An energy chain comes down behind a machine's lift carriage, and its end has to be held 120 mm off the carriage's 30 mm back plate. The chain's end bracket is flat, 250 mm wide and 120 mm high, with four M6 screws at ±113 mm across and ±30 mm in height from its middle. The plate directly in front can take M8 threads anywhere behind that bracket. Chain, cables and filled hoses pull down with about 300 N, roughly 155 mm from the plate. It rides indoors at 8 mm/s. Quantity: three a year.

What is wanted is a stiff spacer with two parallel faces. Square tube of 120 × 120 × 6 mm has both, and its side is exactly the offset, so there is nothing to weld. I saw 250 mm of it in S235, the width of the chain's bracket.

The rear wall takes the chain's four M6 screws in tapped holes; 6 mm gives six turns of thread. The front wall is held by four M8 screws at ±75 and ±30 mm. The moment of 300 N × 155 mm puts about 390 N on each upper screw, which is little.

Those M8 heads lie inside the tube. Opposite each one is a 16 mm hole in the rear wall, through which the 13 mm head and its driver pass. The mount is therefore screwed on first and the chain after it.

The model, in CadQuery:

```python
"""Chain mount. The origin is the middle of the face that lies on the back plate; y points up, and z rearward to the chain."""

import cadquery as cq

CLEAR = {4: 4.5, 5: 5.5, 6: 6.6, 8: 9, 10: 11, 12: 13.5, 16: 17.5, 20: 22}
COUNTERBORE = {6: 11, 8: 15, 10: 18, 12: 20}
CHAIN_END_W = 250
MOUNT_W, MOUNT_WALL = 120, 6


def both(size):
    return (-size, size)


def grid(xs, ys):
    return [(x, y) for x in xs for y in ys]


MOUNT_BOLTS = grid(both(75), both(30))  # M8
CHAIN_SCREWS = grid(both(CHAIN_END_W / 2 - 12), both(30))  # M6


def bar(width, height, radius):
    return cq.Workplane("XY").box(CHAIN_END_W, width, height).edges("|X").fillet(radius)


def box_section(width, height, wall):
    return bar(width, height, 2 * wall).cut(bar(width - 2 * wall, height - 2 * wall, wall))


def drill(points, d, z):
    """Holes through the wall that starts at z."""
    return cq.Workplane("XY", origin=(0, 0, z)).pushPoints(points).circle(d / 2).extrude(MOUNT_WALL)


far_wall = MOUNT_W - MOUNT_WALL
mount = (
    box_section(MOUNT_W, MOUNT_W, MOUNT_WALL)
    .translate((0, 0, MOUNT_W / 2))
    # Holes in the far wall of a box section, for the screws and their driver.
    .cut(drill(MOUNT_BOLTS, COUNTERBORE[8] + 1, far_wall))
    .cut(drill(MOUNT_BOLTS, CLEAR[8], 0))
    # Threads at the major diameter.
    .cut(drill(CHAIN_SCREWS, 6, far_wall))
)

result = mount
```
